Two floor strips of a small drumming robot lie side by side with a 5 mm gap, 62 mm wide in all, and need a piece across their front that ties them together and steadies what stands there. From the floor's front edge (y) and centre line (x, left positive), three wooden uprights must be held: 20 × 6 mm at (-9.5, 12), 4 × 10 mm at (-19.5, 29) and 6 × 8 mm at (-18.75, 41), each given as width × length. The last carries a drumstick's motor and brings about 20 mN m to its foot. A 7.2 mm motor barrel hangs down at (-2.2, 21), and another gearbox needs flat ground from x = 12.2 to 18.2 and y = 25.5 to 41.3. A tower begins at y = 60. The piece is stuck to the strips with 2 mm foam tape cut to the same outline; the uprights pass through both and stand on the strips. Indoor use; 50 a year.

One flat board can tie the strips and locate every upright, so their places come from a single routing job and need no jig. Beech 3 mm thick suits it: the post's 20 mN m, taken as a couple about 2 mm apart in the housing, presses with some 10 N on wood 6 mm wide, roughly 1 MPa.

The board is 62 mm wide, flush with both strips, and 48 mm long. That reaches 2.8 mm past the rearmost housing and stays 12 mm clear of the tower.

Each housing goes right through and is 0.3 mm larger than its block, for glue. Its corners have the router's 1.3 mm radius, so the blocks need the same eased edges. The motor barrel gets a 7.5 mm round hole. Left of these the board stays whole, as flat ground for the second gearbox.

The model, in OpenSCAD:

```openscad
// Front board.

$fn = 96;

DECK_W = 62;
DECK_FRONT = -112;
BOARD_T = 3;
FRONT_L = 48;
ROUTED_R = 1.3;
GLUE_PLAY = 0.3;
BLOCK = [20, 6, 18];
BLOCK_AT = [-9.5, -100];
CHEEK = [4, 10, 23];
CHEEK_AT = [-19.5, -83];
POST = [6, 8, 48];
POST_AT = [-18.75, -71];
HOLDER_D = 7.2;
SPRUNG_MODULE = 0.2;
SPRUNG_STAGE = [9, 39];  // three such stages, 81:1 in all
PAGER_X = SPRUNG_MODULE * (SPRUNG_STAGE[0] + SPRUNG_STAGE[1]) / 2;
NECK_X = -7;
NECK_Y = -91;

module housing(block) {
    offset(r = ROUTED_R)
        square([block[0] + GLUE_PLAY - 2 * ROUTED_R,
                block[1] + GLUE_PLAY - 2 * ROUTED_R], center = true);
}

// The front board and its tape: housings for three blocks and a round hole for the motor barrel.
//
// Drawn about the board's middle, so that its front edge is y = -24; in the places listed above,
// that edge is y = -112.
module front_outline() {
    middle = DECK_FRONT + FRONT_L / 2;
    difference() {
        square([DECK_W, FRONT_L], center = true);
        translate([0, -middle]) {
            for (b = [[BLOCK, BLOCK_AT], [CHEEK, CHEEK_AT], [POST, POST_AT]])
                translate(b[1])
                    housing(b[0]);
            translate([NECK_X + PAGER_X, NECK_Y])
                circle(d = HOLDER_D + GLUE_PLAY);
        }
    }
}

linear_extrude(height = BOARD_T)
    front_outline();
```
